Nine epoxy fittings pass through the front of an oil-filled transformer tank: six bushings and three fuse wells. Each needs a firm, flat seat on the tank's 6 mm steel front plate, which has an 80 mm hole there. That makes 2700 seats a year.

From the centre of the hole:
- The fitting needs a 65 mm opening.
- Three M10 threads lie on a 111 mm circle, at 30°, 150° and 270°.
- A rubber gasket covers the face from 65 to 82 mm diameter.
- Outside it a metal clamping ring lands on the same face, from 89 mm diameter outward.

Neighbouring fittings stand 140 mm apart. The joint must hold hot oil. The tank's relief valve opens at 35 kPa, and at the lowest fittings 0.85 m of oil adds 7 kPa. These 42 kPa push the fitting outward with π/4 × 82² × 0.042 = 222 N. The outside sees damp air from −30 to +40 °C.

A 6 mm plate gives an M10 thread only four turns, and a hole tapped through it would leak. So the threads go into a separate pad, laser-cut from 12 mm S235 and welded on the plate.

- **12 mm thick.** At 1.5 mm pitch that gives eight turns. The holes are tapped right through the pad, which is easy to do, and the tank plate closes them behind. That keeps the oil out only if the pad is also welded to the edge of the plate's 80 mm hole, from the tank's inside, with an unbroken 4 mm fillet. With a weld round the outside alone, oil would creep between pad and plate to the threads and leak out along them.
- **132 mm across.** This leaves 5.5 mm of steel outside each thread. At 140 mm spacing it also leaves 8 mm between two pads for their welds.
- **65 mm bore.** The pad reaches 7.5 mm inside the plate's hole all round, and so bears the gasket over its whole width.

Gasket and clamping ring share one flat face, so the ring's own depth can set the squeeze. The pad is powder-coated with its working surfaces masked.

The model, in build123d:

```python
"""Bushing seat."""

from math import cos, radians, sin
from build123d import *

DOWN = (0, 0, -1)


def polar(r, angle):
    return r * cos(radians(angle)), r * sin(radians(angle))


HV_HOLE = 65
HV_STUDS = [polar(111 / 2, a) for a in (30, 150, 270)]
SEAT_D, SEAT_T = 132, 12  # the welded pad that carries hole and studs


def outline(points):
    """A sketch through corners (u, v) or (u, v, radius)."""
    with BuildSketch() as sketch:
        Polygon(*[p[:2] for p in points], align=None)
        for u, v, radius in (p for p in points if len(p) == 3):
            fillet(sketch.vertices().sort_by_distance((u, v, 0))[0], radius)
    return sketch.sketch


def bosses(points, way, d, length, mode=Mode.ADD):
    with Locations(*[Plane(p, z_dir=way) for p in points]):
        Cylinder(d / 2, length, align=(Align.CENTER, Align.CENTER, Align.MIN), mode=mode)


def drill(points, way, d, depth):
    bosses(points, way, d, depth, Mode.SUBTRACT)


def turned(profile, mode=Mode.ADD):
    """Revolves corners (r, z) or (r, z, radius) about Z."""
    revolve(Plane.XZ * outline(profile), Axis.Z, mode=mode)


def ring(bore, outside, zs):
    turned([(bore / 2, zs[0]), (outside / 2, zs[0]), (outside / 2, zs[1]), (bore / 2, zs[1])])


with BuildPart() as part:
    ring(HV_HOLE, SEAT_D, (-SEAT_T, 0))
    drill([(*at, 0) for at in HV_STUDS], DOWN, 10, SEAT_T)

result = part.part
```
